The panel that you'll design closes an opening in a robot's wall and holds two mist nozzles. Datum: midway between the nozzle axes, which stand at x=±33 and point outward, 10 degrees toward the glass. y is square to them, away from the glass; z is outward along them. Sizes in mm.

- Wall: 2 thick, outer face at z=4.5 on the axes and leaning 11.7 degrees, so that z falls by 0.21 for each mm of y; the panel should be flush with it. The opening is 104.2 wide, with top corners of 11.1, up to y=12.5, and runs down, widening to 105, to a floor 17.3 below the datum and parallel to the glass. The wall is lowered over the panel once that is on the tank.
- Water tank: ABS, flat face at z=−5.2, with 9 mm ports on the nozzle axes and 2.9 mm holes at (±57,−3).
- Nozzles: silicone discs, 19 across and 3 thick, plus a 0.8 bead toward the tank and a mesh 10 across, 1.2 behind the front. Each has a two-core lead.

Each bead must be pressed evenly on the tank, for good. Parcels get dropped, so nothing may stick out. 120,000 a year.

Even pressure all round each bead is the hard part. Screws at the ends would let a panel 104 mm wide bow between them. So each nozzle gets its own socket, 19.2 mm inside, whose rim is welded to the tank. That asks for the tank's own plastic, ABS, and a melting ridge on the rim. Each socket has a 3 mm gap for the lead.

The sockets' length allows for the weld. If they reached the tank only with the ridge, the panel would sink 0.35 mm behind the wall's face as the ridge melts, and leave 2.85 mm for a disc of 3 mm. So the rims themselves are drawn level with the tank's face, and the ridge stands 0.35 mm beyond them. Once it has melted, the panel is flush, and the 3.2 mm left squeeze the bead by 0.6 mm.

Two 2.4 mm pins enter the tank's holes and place the panel before the weld. They leave it 0.28 mm of play to either side, so a gap of 0.15 mm would let the panel foul the wall. Its outline is therefore 103.6 mm wide, 0.3 mm inside the opening at the top and at both ends, and the skirt ends 0.3 mm above the floor.

The nozzles sit behind the bottom of a recess of 100 x 20.8 mm, about 6 mm behind the wall's face, where a knock doesn't reach them. In front of each, a 10.4 mm hole leaves the mesh free and flares to 14 mm, clear of the mist. The outer edge is cut to the lean of the wall, and a skirt reaches down to that gap above the floor. The walls are 2 mm, and 1.8 mm round the recess's top and ends. Everything draws along the nozzle axes, so the injection mould needs no slide.

The model, in CadQuery:

```python
"""Nozzle bezel."""

from math import cos, radians, sin, tan
import cadquery as cq

WALL = 2
DRAFT = 1
FINE_DRAFT = 0.6  # outer sides and pins
DIRECTOR_H, DIRECTOR_W, DIRECTOR_FLANK = 0.35, 0.9, 38
FLOOR_TOP = 17
EAVES_Z = 50
BODY = 212.4
EAVES = 210.4
NOZZLE_X, NOZZLE_Y, NOZZLE_Z, NOZZLE_TILT = 33, 101.3, 34.3, 10
RECESS_W, RECESS_H, RECESS_R = 100, 20.8, 9
ATOMISER_D = 19
TANK_FACE = -5.2
BEZEL_PINS = [(-57, -3), (57, -3)]
NOZZLES = cq.Plane((0, NOZZLE_Y, NOZZLE_Z), (-1, 0, 0), (0, cos(radians(NOZZLE_TILT)), -sin(radians(NOZZLE_TILT))))


def along_nozzles(body):
    """Takes a body from the brief's datum to the frame of the nozzles."""
    return cq.Workplane(obj=body.val().moved(cq.Location(NOZZLES).inverse))


def outside(inset=0):
    """All that lies beyond the plane of the robot's wall, from its outer face inward by inset."""
    lean = (0, EAVES_Z - FLOOR_TOP, (BODY - EAVES) / 2)
    wall = cq.Plane((0, BODY / 2 - inset, FLOOR_TOP), (1, 0, 0), lean)
    return along_nozzles(cq.Workplane(wall).rect(300, 300).extrude(50))


def bezel_body(grow=0):
    """Seen along the nozzles: round shoulders, and a skirt that reaches past the floor, where it is cut off later."""
    x, y, r = RECESS_W / 2 + WALL + grow, RECESS_H / 2 + WALL + grow, RECESS_R + WALL + grow
    lap = 0.25  # the skirt's sides run on into the shoulders
    top_x, top_y = x - 0.5 * lap / (22 + y - r), y - r + lap
    shoulders = (
        cq.Workplane("XY", origin=(0, y - r, -WALL))
        .slot2D(2 * x, 2 * r)
        .extrude(15 + WALL, taper=FINE_DRAFT)
    )
    skirt = (
        cq.Workplane("XY", origin=(0, 0, -WALL))
        .polyline([(x + 0.5, -22), (top_x, top_y), (-top_x, top_y), (-x - 0.5, -22)])
        .close()
        .extrude(15 + WALL, taper=FINE_DRAFT)
    )
    return shoulders.union(skirt)


def under_the_recess():
    top = -RECESS_H / 2 - WALL
    return (
        cq.Workplane("XY", origin=(0, (top - 40) / 2, -WALL))
        .rect(2 * RECESS_W, top + 40)
        .extrude(15 + WALL, taper=DRAFT)
        .cut(outside(WALL))
    )


nozzles, x, y, r = [(-NOZZLE_X, 0), (NOZZLE_X, 0)], RECESS_W / 2, RECESS_H / 2, RECESS_R
recess = (
    cq.Sketch()
    .rect(2 * x, 2 * y)
    .vertices(">Y")
    .fillet(r)
    .reset()
    .vertices("<Y")
    .fillet(1.5)
    .reset()
)

# 0.3 clear of the opening and of the floor, which is more than the pins' play
floor = along_nozzles(
    cq.Workplane("XY", origin=(0, NOZZLE_Y, FLOOR_TOP + 0.3)).rect(300, 300).extrude(-50)
)
bezel = (
    bezel_body(-0.2)
    .cut(outside())
    .cut(floor)
    .cut(under_the_recess())
    .cut(cq.Workplane("XY").placeSketch(recess).extrude(15, taper=-DRAFT))
)

ears = (
    cq.Workplane("XY", origin=(0, 0, -WALL))
    .pushPoints([(px - 3.5 * px / abs(px), py) for px, py in BEZEL_PINS])
    .rect(14, 7)
    .extrude(WALL)
    .edges("|Z")
    .fillet(3)
)
bezel = bezel.union(ears)

pin_length = 0.5 - TANK_FACE
pin = cq.Workplane(
    obj=cq.Solid.makeCone(
        1.2,
        1.2 - pin_length * tan(radians(FINE_DRAFT)),
        pin_length,
        cq.Vector(0, 0, -WALL),
        cq.Vector(0, 0, -1),
    )
)
for px, py in BEZEL_PINS:
    bezel = bezel.union(pin.translate((px, py, 0)))

# Sockets for the atomisers, each with a gap for the lead. They are welded to the tank, so each seal is clamped all round its own rim
# The rim is drawn where it ends after the weld; the ridge beyond it melts
rim, tip = TANK_FACE, TANK_FACE - DIRECTOR_H
flank = DIRECTOR_H * tan(radians(DIRECTOR_FLANK))
inner, outer = (ATOMISER_D + 0.2) / 2, (ATOMISER_D + 2.8) / 2
ridge_inner, ridge_outer = (ATOMISER_D + 1.5 - DIRECTOR_W) / 2, (ATOMISER_D + 1.5 + DIRECTOR_W) / 2
gap = (
    cq.Workplane("XZ", origin=(0, 7, 0))
    .polyline([
        (-1.5, -WALL),
        (1.5, -WALL),
        (1.5, rim),
        (1.5 + flank, tip),
        (-1.5 - flank, tip),
        (-1.5, rim),
    ])
    .close()
    .extrude(-6)
)
socket = (
    cq.Workplane("YZ")
    .polyline([
        (inner, -WALL),
        (outer, -WALL),
        (outer, rim),
        (ridge_outer, rim),
        (ridge_outer - flank, tip),
        (ridge_inner + flank, tip),
        (ridge_inner, rim),
        (inner, rim),
    ])
    .close()
    .revolve(360, (0, 0, 0), (0, 1, 0))
    .cut(gap)
)
opening = (
    cq.Workplane("XZ")
    .polyline([(0, -WALL), (5.2, -WALL), (5.2, 0.9 - WALL), (7, 0), (0, 0)])
    .close()
    .revolve(360, (0, 0, 0), (0, 1, 0))
)
for nx, ny in nozzles:
    bezel = bezel.union(socket.translate((nx, ny, 0))).cut(opening.translate((nx, ny, 0)))

result = bezel
```
